This piece ends the travel of an air-driven slide: it sits on a shock absorber's M16 x 1 body and must stop the slide's steel cover 23.74 mm from the end cap's inner face, the datum here, against 393 N of thrust and what is left of the blow. A 5 mm lock nut lies against the cap, the absorber's body ends at 12.5 mm, and its 12 mm buffer has to sink in until flush with the stop. From 16.25 mm outward the slide's plate passes 10.3 mm from the absorber's axis. It is set with a spanner; 2,000 a year, two to a drive.

A threaded tube with spanner flats is a bar-turning job, so I use 19.05 mm hexagon bar in stainless 303, which cuts freely and doesn't rust where a coating would be knocked off.

The length is 23.74 - 5 = 18.74 mm. The hexagon is only 8 mm long and ends 13 mm from the cap. Its corners reach 11 mm from the axis, so it has to stop before the slide's plate arrives at 16.25 mm. Beyond it the sleeve is 18 mm round and passes the plate with more than 1 mm to spare.

The thread is 10 mm long, of which the absorber's body fills 7.5. Its core runs 3 mm further for the tap. The front bore is 13 mm and lets the 12 mm buffer in. The 2.5 mm wall that is left, about 122 mm² in section, carries 393 N at about 3 MPa. The thinnest wall is the 1 mm round the last 2 mm of thread, beyond the hexagon: about 53 mm², so about 7 MPa, where 303 yields at about 200.

CAD program (FreeCAD, mm):

```python
"""Stop sleeve. z = 0 lies on the lock nut, 5 mm from the end cap's inner face; z points toward the slide."""

import FreeCAD as App
import Part
from FreeCAD import Vector
from math import cos, radians, sin

STROKE = 250
M16X1 = (16, 1, 15)  # the shock absorbers' thread
CAP_T = 24.5
BARREL_L = STROKE + 200 - 2 * CAP_T
CAP_X = BARREL_L / 2
SIDE_L = 94
COVER_T = 4.76
STOP_X = CAP_X - STROKE / 2 - SIDE_L / 2 - COVER_T
NUT_T = 5
HEX_AF, SLEEVE_HEX_L, SLEEVE_THREAD_L, SLEEVE_CORE_L, SLEEVE_D, SLEEVE_BORE = 19.05, 8, 10, 13, 18, 13


def turned(points):
    """A solid turned about z from (radius, z) corners."""
    corners = [Vector(u, 0, v) for u, v in points]
    face = Part.Face(Part.makePolygon(corners + corners[:1]))
    solid = face.revolve(Vector(0, 0, 0), Vector(0, 0, 1), 360)
    if solid.Volume < 0:
        solid.reverse()
    return solid


def hexagon_bar(across, length):
    """Hexagon bar with its corners turned off at both ends."""
    corner = across / 2 / cos(radians(30))
    points = [Vector(corner * cos(radians(a)), corner * sin(radians(a)), 0) for a in range(0, 360, 60)]
    bar = Part.Face(Part.makePolygon(points + points[:1])).extrude(Vector(0, 0, length))
    envelope = turned([(0, 0), (across / 2, 0), (corner + 0.2, 1), (corner + 0.2, length - 1),
                       (across / 2, length), (0, length)])
    # the seam goes to the middle of a flat, clear of the turned corners
    envelope.rotate(Vector(0, 0, 0), Vector(0, 0, 1), 30)
    return bar.common(envelope)


length, bore, r = STOP_X - NUT_T, M16X1[0] / 2, SLEEVE_D / 2
sleeve = hexagon_bar(HEX_AF, SLEEVE_HEX_L)
sleeve = sleeve.fuse(turned([(0, SLEEVE_HEX_L), (r, SLEEVE_HEX_L), (r, length - 0.3), (r - 0.3, length), (0, length)]))
sleeve = sleeve.removeSplitter()
sleeve = sleeve.cut(turned([(0, 0), (bore, 0), (bore, SLEEVE_THREAD_L), (M16X1[2] / 2, SLEEVE_THREAD_L),
                            (M16X1[2] / 2, SLEEVE_CORE_L), (SLEEVE_BORE / 2, SLEEVE_CORE_L),
                            (SLEEVE_BORE / 2, length), (0, length)]))

result = sleeve
Part.show(result)
```
